A drone stands on four straight legs that lean outward by 14.5°. All distances run down the leg from its upper end. A socket bored 24.1 mm holds the first 52 mm, with an M3 locating screw at 12 mm from one side. A crossbar fitting, also bored 24.1 mm, slides over the leg and is pinned by an M3 screw right through it at 364 mm. The foot's fitting takes the last 28 mm and has its seat at 524 mm; the skid's axis lies 18 mm beyond. Both screws run fore and aft. In the worst landing, full and on one side, 915 N pushes straight up at the skid under each of two legs: three times the 305 N that each would carry at rest. Wet fertiliser gets everywhere. 12,000 a year.

With the bores and seats given, what remains is the wall, the metal and the finish. I take 24 mm tube with a 1.5 mm wall in 6061-T6, about 150 g a leg.

The hardest-worked section is at the socket's mouth. Ignoring any help from the crossbar, the skid's push has a lever of 490 × sin 14.5° = 123 mm, so 915 N gives 112 N m. On 562 mm³ that is 200 MPa, and the thrust along the leg adds 8. 6061-T6 yields at 240 MPa or more, but alone the leg would also bend, and its foot move outward by 24 mm. That makes the lever 146 mm and the total 246 MPa, so it could yield.

The crossbar prevents that. It ties the leg to the one opposite, 312 mm below the sockets' mouths. Both must bend alike there, so the other leg takes 213 N × 312 mm = 66 N m of the 112. That is 118 MPa in the other leg and 90 in this one. The bending that is left adds less than 20, so both hold, with over 70% in hand.

The tube is sawn to 523.6 mm, and both holes are drilled in one jig so that they line up. The upper one, tapped M3, goes through one wall only; the lower one, 3.4 mm, goes through both. They lie fore and aft, on the neutral line when the leg bends sideways, and so cost it little strength. Anodising protects it from the fertiliser.

CAD program (CadQuery, mm):

```python
"""Leg, drawn upside down: z runs down it from its upper end, and y lies fore and aft."""

import math
import cadquery as cq

M3_CLEAR = 3.4
BELLY_Z = 558
LEG_D = 24
LEG_WALL = 1.5
LEG_SPLAY = 14.5
SKID_Z = 24
CROSSBAR_Z = 196
LEG_START = 10
SOCKET_PIN = 22
TEE_STOP = 18
LEG_SPAN = (BELLY_Z - SKID_Z) / math.cos(math.radians(LEG_SPLAY))
LEG_LENGTH = LEG_SPAN - LEG_START - TEE_STOP

LEG_HOLES = [(SOCKET_PIN - LEG_START, 3), ((BELLY_Z - CROSSBAR_Z) / math.cos(math.radians(LEG_SPLAY)) - LEG_START, M3_CLEAR)]

tube = cq.Workplane("XY").circle(LEG_D / 2).circle(LEG_D / 2 - LEG_WALL).extrude(LEG_LENGTH)
for z, d in LEG_HOLES:
    hole = (
        cq.Workplane("XZ", origin=(0, LEG_D, z))
        .circle(d / 2)
        .extrude(LEG_D * (1 if d == 3 else 2))
    )
    tube = tube.cut(hole)

result = tube
```
